The front wheel of a rubber track turns on a standing axle between two fork arms.

- The arms' inner faces are 88 mm apart. Each arm is 12 mm thick with a 17.5 mm hole, and an M16 × 35 bolt comes through it from outside.
- Two 30206 taper roller bearings (bore 30 mm) with a spacer and two seal sleeves fill the 88 mm. The bolts must clamp this stack between the arms.
- The bearings' middles are about 21 mm inside the arms. They are fitted by hand.
- Worst load: 8.7 kN upward, with 7 kN sideways at the wheel's rim, 205 mm from the axis.
- Mud outside, grease inside.
- Yearly need: 300.

The arms must close on the bearing stack and not on the axle, so the axle is 87 mm long in an 88 mm gap. It is turned from C45 and ground 0.02 mm under 30 mm, so that the bearings slide on. Their inner rings stand still, so they need no press fit. Both ends have a 1 mm chamfer.

Each end is tapped M16, 26 mm deep, for the 22.5 mm of bolt that enters. Between the two drilled holes 23 mm stays solid.

The sideways load tips the wheel, so one arm carries 8.7 / 2 + 7 × 205 / 88 = 20.7 kN. At 21 mm from the arm this would bend the bored section, if it stood alone, to about 175 MPa. The bolts add their pull: an M16 of class 8.8 at 200 N m gives about 80 kN, which is 158 MPa on the section's 506 mm². The same pull presses the rings round the axle together with 187 MPa, and the bending relieves them by only 83. So they stay closed and, at some 38 mm across, take 63% of the bending. That leaves 65 + 158 = 223 MPa in the axle. C45 yields at about 300.

The model, in CadQuery:

```python
"""Idler axle."""

import cadquery as cq

PITCH = {3: 0.5, 4: 0.7, 5: 0.8, 6: 1, 8: 1.25, 10: 1.5, 12: 1.75, 16: 2, 24: 3}
TAP_DRILL = {3: 2.5, 4: 3.3, 5: 4.2, 6: 5, 8: 6.8, 10: 8.5, 12: 10.2, 16: 14, 24: 21}
LEAD_IN = 1  # chamfer at both ends of the axle
WELD_PLAY = 0.5  # gap between each end of the axle and its fork arm
IDLER_BEARING_BORE = 30  # 30206
SLIP = 0.02
IDLER_THREAD = (16, 26)
FORK_GAP = 88
IDLER_AXLE_L = FORK_GAP - 2 * WELD_PLAY  # short, so that its bolts clamp sleeves, cones and spacer between the arms


def tap(part, d, depth, ends):
    """Blind threads in the part, drilled three pitches deeper."""
    for end in ends:
        part = part.faces(end).workplane(origin=(0, 0, 0)).hole(d, depth)
        part = part.faces(end).workplane(origin=(0, 0, 0)).hole(TAP_DRILL[d], depth + 3 * PITCH[d])
    return part


def plain_axle(d, length):
    """It stands still, so the bearings slide on."""
    r = (d - SLIP) / 2
    return cq.Workplane("XY").cylinder(length, r).edges("%CIRCLE").chamfer(LEAD_IN)


result = tap(plain_axle(IDLER_BEARING_BORE, IDLER_AXLE_L), *IDLER_THREAD, (">Z", "<Z"))
```
